A robot's lift column is open in front, where the arm's carriage slides up and down. One strip has to close it. Sideways sizes are from the middle, heights from the lift's base.

- It stands between base and head plate, 696 mm apart. Each has two M3 screws, 8.5 mm to each side and 7.5 mm behind the strip's face.
- Two cheeks of the carriage, 3 mm thick, pass through at 34 mm to each side. Over the full travel they sweep heights 59 to 683. The carriage's body, 84 mm wide, runs 3 mm in front of the strip's face.
- No slot that stays open in the strip may be wider than 4 mm, to keep fingertips out (ISO 13857).
- A light line 5 mm wide and 437 mm long, round ends included, shows at the middle, centred at 392. Its LED bar, 9.8 mm wide, lies 3 to 6 mm behind the face. A light guide is glued into the line's opening and fills it.
- The column's skin leaves a mouth 90.6 mm wide, which the strip must cover from behind.
- Quantity: 60 a year.

One section serves over the whole height, so this is an extrusion in 6063, sawn to 696 mm. Two solid ribs on the back take the screws. A closed 2.5 mm port through the whole length of each rib would save the drilling, but the die can't give that, since a core so thin would break in the press. So each end is drilled 2.5 mm and tapped M3, 9 mm deep at the bottom and 10 mm at the top. The ribs stand 10.6 mm apart, which leaves the LED bar 0.4 mm on each side. At 10 mm apart it would have only 0.1 mm. An extruded gap can come out 0.2 mm too narrow, and paint takes more, so the bar might not go in.

The face is 2.5 mm thick and 104 mm wide, 6.7 mm beyond the mouth on each side.

The slots are milled afterwards. At 4 mm they leave 0.5 mm on each side of a cheek and just meet the finger limit. They run 8 mm past the swept height at both ends, from 51 to 691, so 5 mm of metal still joins the strip at the top.

The slots leave an outer band only 16 mm wide on each side. A ridge 4 mm high along each band stiffens it, and passes the carriage's body with 2 mm to spare. The light line is a third slot.

The part in CadQuery (millimetres):

```python
"""Front strip. Its lower end, where the brief's heights start, is z = 12; its face is x = 61, and y = 0 is the middle."""

import cadquery as cq

DECK_Z = 200
FLOOR_Z = 142
STRIP_X, STRIP_W, STRIP_T, STRIP_PORTS = 61, 104, 2.5, [(53.5, -8.5), (53.5, 8.5)]  # ports: the screw holes, drilled into both ends of the ribs
STRIP_SLOT, SLOT_OVERRUN = (32, 36), 8  # for the carriage's cheeks; 4 mm keeps a fingertip out (ISO 13857)
GLOW_Z, GLOW_L, GLOW_W = 404, 432, 5
SPINE_H = 708
SOLE_T = 12
LIFT_RANGE = (-322, 252)
CARRIAGE_Z = 709
CARRIAGE_H = 78
CARRIAGE_STEP = 26
LID = 2
PITCH = {2: 0.4, 2.5: 0.45, 3: 0.5, 4: 0.7, 5: 0.8, 6: 1, 8: 1.25, 10: 1.5, 12: 1.75}
UP = 1
DOWN = -1


def both_sides(half):
    """An outline from its half on +y."""
    return half + [(x, -y) for x, y in half[::-1]]


def blind_tap(d, depth, way):
    """The cutter for a blind thread Md, from its mouth at the origin along way."""
    r, core = d / 2, (d - PITCH[d]) / 2
    drilled = depth + 3 * PITCH[d]
    side = [(0, 0), (r, 0), (r, depth), (core, depth), (core, drilled), (0, drilled + 0.6 * core)]
    return (
        cq.Workplane("XZ")
        .polyline([(x, way * z) for x, z in side])
        .close()
        .revolve(360, (0, 0, 0), (0, 1, 0))
    )


def make_front_strip():
    back = STRIP_X - STRIP_T
    edge = [(STRIP_X, 44), (STRIP_X + 4, 44), (STRIP_X + 4, 45.5), (STRIP_X - 1, STRIP_W / 2)]
    section = both_sides([*edge, (back, STRIP_W / 2), (back, 12), (50, 12), (50, 5.3), (back, 5.3)])  # the LED bar lies between the ribs

    level = CARRIAGE_Z - DECK_Z - FLOOR_Z
    low = level + LIFT_RANGE[0] + CARRIAGE_STEP - SLOT_OVERRUN
    high = level + LIFT_RANGE[1] + CARRIAGE_H - LID + SLOT_OVERRUN
    middle, width = sum(STRIP_SLOT) / 2, STRIP_SLOT[1] - STRIP_SLOT[0]

    part = (
        cq.Workplane("XY", origin=(0, 0, SOLE_T))
        .polyline(section)
        .close()
        .extrude(SPINE_H - SOLE_T)
        .edges("|Z and <X")
        .fillet(2)
    )

    cheek_slots = (
        cq.Workplane("YZ", origin=(back, 0, 0))
        .pushPoints([(y, (low + high) / 2) for y in (-middle, middle)])
        .slot2D(high - low, width, 90)
        .extrude(STRIP_T)
    )
    glow_slot = (
        cq.Workplane("YZ", origin=(back, 0, 0))
        .center(0, GLOW_Z)
        .slot2D(GLOW_L + GLOW_W, GLOW_W, 90)
        .extrude(STRIP_T)
    )
    part = part.cut(cheek_slots).cut(glow_slot)

    for x, y in STRIP_PORTS:
        part = part.cut(blind_tap(3, 9, UP).translate((x, y, SOLE_T)))
        part = part.cut(blind_tap(3, 10, DOWN).translate((x, y, SPINE_H)))
    return part


result = make_front_strip()
```
